- Joins a cinema camera to the base of its tilting cage, and lets it be balanced fore and aft.
- Datum: directly under the tilt axis, on the cage base's upper face; y toward the back.
- Cage base: 30 mm wide, from y = -15 to 15. Two M4 screws come up through it at x = ±9, y = 0, and reach 4.2 mm past its face.
- Camera: flat underside from y = -19 to 73. Two 1/4-20 threads, 5.5 deep, at y = 33 and 57. Its screws are 9.5 mm long.
- Adjustment: at least 6 mm each way.
- Load: 2.5 kg at 2 g. With the lens straight up or down it acts about 72 mm above the plate.
- Screws must not bottom in the camera. 40 a year.

The camera's threads lie 18 mm and more behind the cage base, so the plate has to reach back to them. It is 40 mm wide and 90 mm long, from the base's front edge to just past the camera's back.

Its thickness follows from the screws. At 5 mm, a 9.5 mm camera screw stands 4.5 mm out, a good grip in a 5.5 mm thread without touching the bottom. The M4 screws from below go 4.2 mm into their threads and stay clear of the camera.

The hardest case is the lens pointing straight down: 49 N x 72 mm = 3.5 N m. Beside the slot, just behind the base, that gives 3,500 / 139 = 25 MPa in 7075.

One slot, 46 x 6.6 mm, takes both camera screws. They stand 24 mm apart, which leaves 7.7 mm of travel each way. The outline, slot and threads are milled from plate.

CAD program (build123d, mm):

```python
"""Camera plate."""

from collections import namedtuple
from build123d import *

Z = Vector(0, 0, 1)
UP = (Align.CENTER, Align.CENTER, Align.MIN)
SIDES = (1, -1)
PITCH = {2: 0.4, 3: 0.5, 4: 0.7, 5: 0.8, 6: 1.0}
Hole3D = namedtuple("Hole3D", "kind at along d depth through sink")


def tapped(at, along, d, depth=7, through=False):
    return Hole3D("tap", Vector(at), along, d, depth, through, 0)


CAGE_HALF = 15
CAMERA_BACK = 73
CAMERA_PLATE_T, CAMERA_PLATE_W, CAMERA_SCREWS = 5, 40, (33, 57)
PLATE_SCREW = 9
CAMERA_PLATE_HOLES = [tapped((s * PLATE_SCREW, 0, CAMERA_PLATE_T), -Z, 4, CAMERA_PLATE_T, True) for s in SIDES]


def cut_holes(holes):
    for hole in holes:
        with Locations(Plane(hole.at, z_dir=hole.along)):
            Cylinder(hole.d / 2, hole.depth, align=UP, mode=Mode.SUBTRACT)
            if hole.kind == "tap" and not hole.through:  # the core drill goes three pitches deeper
                Cylinder((hole.d - PITCH[hole.d]) / 2, hole.depth + 3 * PITCH[hole.d], align=UP, mode=Mode.SUBTRACT)
            if hole.kind == "ream" and not hole.through:  # the drill's point
                with Locations((0, 0, hole.depth)):
                    Cone(hole.d / 2, 0, 0.3 * hole.d, align=UP, mode=Mode.SUBTRACT)
            if hole.sink:
                Cone(hole.sink / 2, hole.d / 2, (hole.sink - hole.d) / 2, align=UP, mode=Mode.SUBTRACT)


with BuildPart() as part:
    with BuildSketch():
        with Locations((0, -CAGE_HALF)):
            RectangleRounded(CAMERA_PLATE_W, CAMERA_BACK + CAGE_HALF + 2, 3, align=(Align.CENTER, Align.MIN))
        with Locations((0, sum(CAMERA_SCREWS) / 2)):  # for two 1/4-20 UNC screws; the camera slides to balance
            SlotOverall(46, 6.6, rotation=90, mode=Mode.SUBTRACT)
    extrude(amount=CAMERA_PLATE_T)
    cut_holes(CAMERA_PLATE_HOLES)

result = part.part
```
